Eight soft bushes to a drone, 2,400 a year, keep its moulded plastic tank from touching the metal posts it hangs on. Each post passes a 12 mm wide slot in a 15 mm thick lug, with one bush from above and one from below. The post is 6 mm thick there, and its 18 mm foot and a 20 mm washer are held 19 mm apart. A lug may sit up to 1 mm out of place, and must still neither rattle nor bind. A full tank puts about 28 N on each post, more in a pull-up. Frost, sun and splashes of crop chemicals are usual.

Foot and washer leave 19 - 15 = 4 mm beside the lug, or 2 mm for each bush. I make the flange 2.5 mm thick, so closing the joint squeezes it by a fifth and takes out all rattle. At 18 mm across, it is just covered by the post's foot. The load of 28 N spreads to about 0.3 MPa beside the open slot.

The sleeve is 12.2 mm outside, a light squeeze in the slot, and 6 mm inside. Its wall of 3.1 mm gives way when a lug is out of place. It is 6.5 mm long, so the two sleeves leave 2 mm between them and never meet before the flanges are squeezed. The end is tapered for pushing in.

Silicone stays soft in frost and sun, where a harder plastic bush would pass every shock to the lug. The shape comes straight out of a simple press mould, and the same bush serves above and below.

The part in CadQuery (millimetres):

```python
"""Tank bush. As moulded; the back of its flange is z = 0, and its sleeve points down."""

import cadquery as cq

LUG_SLOT = 12
TANK_BUSH_D = LUG_SLOT + 0.2
TANK_BUSH_L = 6.5
TANK_BUSH_FLANGE = (18, 2.5)
POST_SPIGOT = 6


def steps(*rings):
    """Half the section of a turned piece, from corners (diameter, z)."""
    return [(d / 2, z) for d, z in rings]


(flange, thick), end = TANK_BUSH_FLANGE, -TANK_BUSH_FLANGE[1] - TANK_BUSH_L
bush = (
    cq.Workplane("XZ")
    .polyline(
        steps(
            (POST_SPIGOT, 0),
            (flange, 0),
            (flange, -thick),
            (TANK_BUSH_D, -thick),
            (TANK_BUSH_D, end + 1.5),
            (TANK_BUSH_D - 2, end),
            (POST_SPIGOT, end),
        )
    )
    .close()
    .revolve(360, (0, 0, 0), (0, 1, 0))
)

result = bush
```
